A toy alligator's rear body hangs on this hinge piece. From the waist axis at winder height (y rearward, z up, mm):

- Chest sockets: 2.75 across below z −6.7; 3.35 × 3.65 above z 6.7; each 1.7 deep. The chest reaches y 4.2, with an opening 6.2 wide; swing is 15° each way.
- Rear shells: 5.5 slots at y 6.2 and 12, floor z −6.6, clamped from above at z −1.6. A 1.7 screw passes at y 12, where a 3.6 post comes down to z −3.6.
- A drive fork, bore 3.3, turns on the upper pivot at z 5.4 to 6.6. Its tail has a right-angled notch, floor at y 5.95, mouth at 6.21, with crests beyond it at radius 6.35. The notch drives this piece, but must let go at about 9 N mm.
- The tail's tip, y 42, may be pulled up or down with 70 N.

Greased; 100,000 a year.

Letting go at a set torque needs a spring, so I put one on a zinc casting, as an acetal clip. Its upright blade, 0.7 × 3.6 mm, rises 7.3 mm from the clip's bridge and carries a wedge nose, set 0.06 mm into the notch. Climbing out bends it 0.32 mm, which takes about 0.9 N and 21 MPa; the crests make it 30 MPa. With 45° flanks and friction, that is near 9 N mm.

A deep web, 3.6 mm wide to pass the chest's opening, joins two pegs of 2.6 and 3.2 mm. Behind it the arm is 5 mm deep, with flanges 5.4 mm wide that fill the shells' slots. A recess takes the post, and a slide cores it with the screw hole.

The tail load rules out acetal for the rest. At 70 N the pegs see 70 × 42/15 = 196 N. Loaded 2.15 mm above its shoulder, the upper one bends at 196 × 2.15/3.22 = 131 MPa, twice acetal's yield. The arm is weaker still: just ahead of its flanges, at y 5.5, it is a bare 3.6 × 5 mm, with a section modulus of 15 mm³, and bends at 70 × 36.5/15 = 170 MPa. In acetal, some 27 N would be the part's limit.

Pegs, web and arm are therefore a zinc die casting, which yields above 200 MPa: the arm then bears 200 × 15/36.5 = 82 N, and the load is met. The casting weighs 3.0 g and makes the toy 2.4 g heavier than an acetal one would.

Zinc would make the blade some thirty times too stiff, hence the clip. Its bridge, 1 mm high, lies on top of the arm, and its legs straddle the web in notches in the flanges' sides and hook under the arm. The notches run from y 7 to 8.2, behind the shells' front slot, whose floor would foul the hooks. They leave the arm 3.6 × 5 mm again, which bends at 70 × 35/15 = 163 MPa, less than at y 5.5. The legs must fit the notches without play along the arm: 0.03 mm there would cost the nose its 0.06 mm. The clip is snapped on from above, before the fork. It is a piece of its own, with its own mould: the program draws it in its place, as `clip`, but its result is the casting alone.

The part in CadQuery (millimetres):

```python
"""Waist spindle. From the waist axis: a deep web between two pegs, and the flanged tongue that carries the rear body, all cast in zinc. An acetal clip carries the springy blade of the detent."""

import cadquery as cq

PLAY = 0.1
LEAD_IN = 0.2
PIN_PLAY = 0.14
SCREW_HOLE_D = 1.9
POST_D = 3.6
SOCKET_Z = 6.7
REAR_SCREW_Y = 12
FORK_ROOT_T = 1.2
BLADE_Y, BLADE_GAP = 6.6, 1.2
CLIP_FROM, CLIP_TO = 7, 8.2  # the legs' notches along the tongue
WEB_R = 0.4
SPINDLE_T, SPINDLE_FRONT, SPINDLE_COLLAR_D, SPINDLE_COLLAR_L = 3.6, 1.05, 4.4, 1
LOWER_PIVOT_D, UPPER_PIVOT_D, PIVOT_L = 2.6, 3.2, 1.6
TONGUE_T, TONGUE_W, TONGUE_FLANGE, TONGUE_FROM, TONGUE_RECESS = 5, 5.4, 1.3, 5.5, 2
TONGUE_Z = PLAY - SOCKET_Z
TONGUE_TOP = TONGUE_Z + TONGUE_T
FORK_HUB_TOP = SOCKET_Z - PLAY
FORK_HUB_Z = FORK_HUB_TOP - FORK_ROOT_T


def rod(x, y, start, end, d):
    return cq.Workplane("XY", origin=(x, y, start)).circle(d / 2).extrude(end - start)


middle, shoulder = SPINDLE_T / 2 - SPINDLE_FRONT, FORK_HUB_Z - PLAY

web = (
    cq.Workplane("YZ")
    .polyline([
        (middle, TONGUE_Z),
        (REAR_SCREW_Y, TONGUE_Z),
        (REAR_SCREW_Y, TONGUE_TOP),
        (BLADE_Y - BLADE_GAP, TONGUE_TOP),
        (SPINDLE_T, shoulder),
        (middle, shoulder),
    ])
    .close()
    .extrude(SPINDLE_T / 2, both=True)
    .edges(cq.selectors.NearestToPointSelector((0, BLADE_Y - BLADE_GAP, TONGUE_TOP)))
    .fillet(WEB_R)
)

# pegs with a lead-in at their ends
lower_pivot = rod(0, 0, TONGUE_Z, TONGUE_Z - PIVOT_L, LOWER_PIVOT_D).faces("<Z").edges().chamfer(LOWER_PIVOT_D / 8)
upper_pivot = rod(0, 0, shoulder, SOCKET_Z + PIVOT_L - PLAY, UPPER_PIVOT_D).faces(">Z").edges().chamfer(UPPER_PIVOT_D / 8)

part = (
    web
    .union(rod(0, middle, TONGUE_Z, shoulder, SPINDLE_T))
    .union(rod(0, 0, shoulder - SPINDLE_COLLAR_L, shoulder, SPINDLE_COLLAR_D))
    .union(lower_pivot)
    .union(upper_pivot)
)

spans = ((TONGUE_FROM, CLIP_FROM), (CLIP_TO, REAR_SCREW_Y))  # the flanges leave notches for the clip's legs
for z in (TONGUE_Z, TONGUE_TOP - TONGUE_FLANGE):
    for a, b in spans:
        flange = cq.Workplane("XY", origin=(0, a, z)).box(TONGUE_W, b - a, TONGUE_FLANGE, centered=(True, False, False))
        part = part.union(flange)
part = part.union(rod(0, REAR_SCREW_Y, TONGUE_Z, TONGUE_TOP, TONGUE_W))

# The hole in the tongue, and the recess that takes the upper rear's post.
part = (
    part
    .copyWorkplane(cq.Workplane("XY", origin=(0, REAR_SCREW_Y, TONGUE_TOP)))
    .cboreHole(SCREW_HOLE_D, POST_D + PIN_PLAY, TONGUE_RECESS)
    .edges(cq.selectors.NearestToPointSelector((0, REAR_SCREW_Y, TONGUE_TOP)))
    .chamfer(LEAD_IN)
)

result = part  # the casting, without its clip
```
